Two of these plates pass a cylinder's downward pull to the tail of a lifting arm. Take the piston rod's axis at the roller's height as datum, with minus toward the guide. A 35 mm spindle pulls 115 mm below it with 19 kN a plate. The 72 mm roller travels from -76 to +17 mm between two hard tracks, 145 mm long and centred at -30; their tongues need edges 46.1 mm above and below, and their M10 screws lie 52 mm either side of centre, 60.1 mm up and down. A guide bar takes M12 bolts at -170, 387 and 707 mm down. A brake blade needs M10 threads at -182, 207 and 777 mm down. At the lowest position the top of a 260 mm cylinder on the same axis, tie rods included, stands 179 mm below the datum. Build 200 a year.

The outline is an L: a head round the roller and a long leg beside the cylinder down to the guide. Laser-cut 20 mm S355 gives that shape without waste of machining. The 35 mm bore and the roller's window are then milled in one set-up, so that the tracks lie true to the spindle.

The window is 176 x 92.2 mm with 7 mm corners, longer than the tracks, so their tongues never touch the corners. Above it remains a beam 38 mm high. Taken as simply supported, it sees 19 kN x 176 / 4 = 0.84 kN m, or 175 MPa.

The head's underside ends 155 mm below the datum, clear of the cylinder. The leg stays beyond -139 mm, past the barrel's side, and reaches 797 mm down to hold both guide bolts and the lower blade screw. Both plates have the same holes, so one drawing serves both sides.

The part in build123d (millimetres):

```python
"""Slide plate."""

from build123d import *

Z = Vector(0, 0, 1)
CLEAR = {5: 5.5, 6: 6.6, 8: 9, 10: 11, 12: 13.5, 16: 17.5, 20: 22}
PIN_D = 35
ROLLER_D = 72
CYLINDER_X = 335
SLIDE_T = 20
CROSS_DROP = 115
TRACK_X = -30
TRACK_FACE = ROLLER_D / 2 + 0.1
TRACK_SCREWS = (-52, 52)
TRACK_SCREW_Z = 24
SLIDE_WINDOW = (176, 2 * (TRACK_FACE + 10), 7)  # length, height, corner radius
CARRIER_X = 165
CARRIER_DROP = 547
CARRIER_BOLTS = (-160, 160)
BLADE_X = 153
BLADE_DROPS = (207, 777)


def outline(*corners, on=Plane.XY):
    """A sketch through corners (x, y), or (x, y, radius) where one is rounded."""
    with BuildSketch() as sketch:
        with BuildLine():
            Polyline([c[:2] for c in corners], close=True)
        make_face()
        for x, y, radius in (c for c in corners if len(c) == 3):
            fillet(sketch.vertices().sort_by_distance((x, y, 0))[0], radius)
    return on * sketch.sketch


def plate(sketch, thickness, way=Z, mode=Mode.ADD):
    extrude(sketch, thickness, dir=way, mode=mode)


def holes(d, points, way=Z, depth=None):
    """Holes from points on a face that looks along way; right through if no depth is given."""
    with Locations(*[Plane(Vector(p) - way * ((depth or 0) / 2), z_dir=way) for p in points]):
        Cylinder(d / 2, depth or 4000, mode=Mode.SUBTRACT)


with BuildPart() as piece:
    plate(outline((-238, -70, 10), (-238, -340, 300), (-197, -797, 15), (-150, -797, 15), (-139, -650, 200), (-157, -140, 60), (-80, -136, 40),
                  (-35, -155, 40), (27, -155, 40), (80, -65, 40), (80, 84, 35), (-140, 84, 30), (-168, -26, 15), (-195, -26, 10)), SLIDE_T)
    with BuildSketch(), Locations((TRACK_X, 0)):
        RectangleRounded(*SLIDE_WINDOW)
    extrude(amount=SLIDE_T, mode=Mode.SUBTRACT)
    holes(PIN_D, [(0, -CROSS_DROP)])
    holes(10, [(TRACK_X + x, side * (TRACK_FACE + TRACK_SCREW_Z)) for x in TRACK_SCREWS for side in (-1, 1)])
    holes(10, [(BLADE_X - CYLINDER_X, -z) for z in BLADE_DROPS])
    holes(CLEAR[12], [(CARRIER_X - CYLINDER_X, z - CARRIER_DROP) for z in CARRIER_BOLTS])

result = piece.part
```
